Each pole of a 30 A, 600 V switch has two of these contacts, and a 3 mm copper blade runs between their legs. At one the blade enters from the open end and leaves again, breaking load current; at the other it always stays in and slides sideways. The grip line lies 20 mm from the seat, and the blade's edge comes to within 13 mm of the seat. Each leg should press with about 19 N, enough for 15 A a side without much drag on the spring that throws the blades. The seat is a 2 mm copper strap with two 2.5 mm rivets 6.4 mm apart, in line with the grip. One of the two positions is a moulded pocket 15.5 mm across the legs and 14.6 mm along the grip. Use is indoors and dry, and 24,000 are needed a year.

A contact that is also its own spring needs a metal that conducts and stays elastic, so this is phosphor bronze strip, 0.8 mm thick and silvered. At 24,000 a year a small progressive die pays, and a constant 14 mm width suits it.

The strip forms a U whose legs close to a throat 20 mm up, then flare to a mouth about 8 mm wide that guides the 3 mm blade in. The throat is drawn at 2.5 mm, with the legs already spread by 0.8 mm; the die sets them in that much further, so the blade spreads each by 1 mm in all. That gives an estimated 19 N, and 19 x 20 / 1.5 = 253 MPa at the leg's root, moderate for spring-temper bronze.

Each leg carries 15 A through 11.2 mm², or 1.3 A/mm²; beside the rivet holes it is 15 / 7 = 2.1. Two rivets keep the contact square to the blade. The bends have an inside radius of three thicknesses.

The model, in OpenSCAD:

```openscad
// Switch contact.

$fn = 96;

LEAF = 0.8;
LEAF_BEND = 2.4;
SMALL_HOLE = 2.6;
RIVET_PAIR = [-3.2, 3.2];
STRAP = 14;
CONTACT_REACH = 20;
eps = 0.01;

half = [[7, LEAF / 2], [7, 8], [1.25, CONTACT_REACH], [4.3, CONTACT_REACH + 4.5]];

function reversed(list) = [for (i = [len(list) - 1 : -1 : 0]) list[i]];

function both_sides(half) = concat([for (p = reversed(half)) [-p[0], p[1]]], half);

function unit(v) = v / norm(v);

function left(v) = [-v[1], v[0]];

// The bend at b on the way from a to c, moved d to the left of the middle line.
function bend(a, b, c, r, d) =
    let (
        u = unit(b - a),
        v = unit(c - b),
        turn = atan2(cross(u, v), u * v),
        side = sign(turn),
        centre = b - u * r * tan(abs(turn) / 2) + side * r * left(u),
        heading = atan2(u[1], u[0]),
        steps = ceil(abs(turn) / 360 * $fn)
    )
    [for (i = [0 : steps])
        let (h = heading + turn * i / steps)
        centre + (d - side * r) * [-sin(h), cos(h)]];

// One face of the strip, d to the left of its middle line.
function face(points, r, d) =
    let (n = len(points))
    concat(
        [points[0] + d * left(unit(points[1] - points[0]))],
        [for (i = [1 : n - 2])
            each bend(points[i - 1], points[i], points[i + 1], r, d)],
        [points[n - 1] + d * left(unit(points[n - 1] - points[n - 2]))]
    );

// A strip bent along a middle line of (y, z) points, with inside radii.
module strip(points, t, width, radius) {
    r = radius + t / 2;
    rotate([90, 0, 90])
        linear_extrude(width, center = true)
            polygon(concat(face(points, r, t / 2), reversed(face(points, r, -t / 2))));
}

module holes(points, d, depth) {
    for (p = points)
        translate([p[0], p[1], -eps])
            cylinder(d = d, h = depth + 2 * eps);
}

module fork() {
    difference() {
        strip(both_sides(half), LEAF, STRAP, LEAF_BEND);
        holes([for (x = RIVET_PAIR) [x, 0]], SMALL_HOLE, LEAF);
    }
}

fork();
```
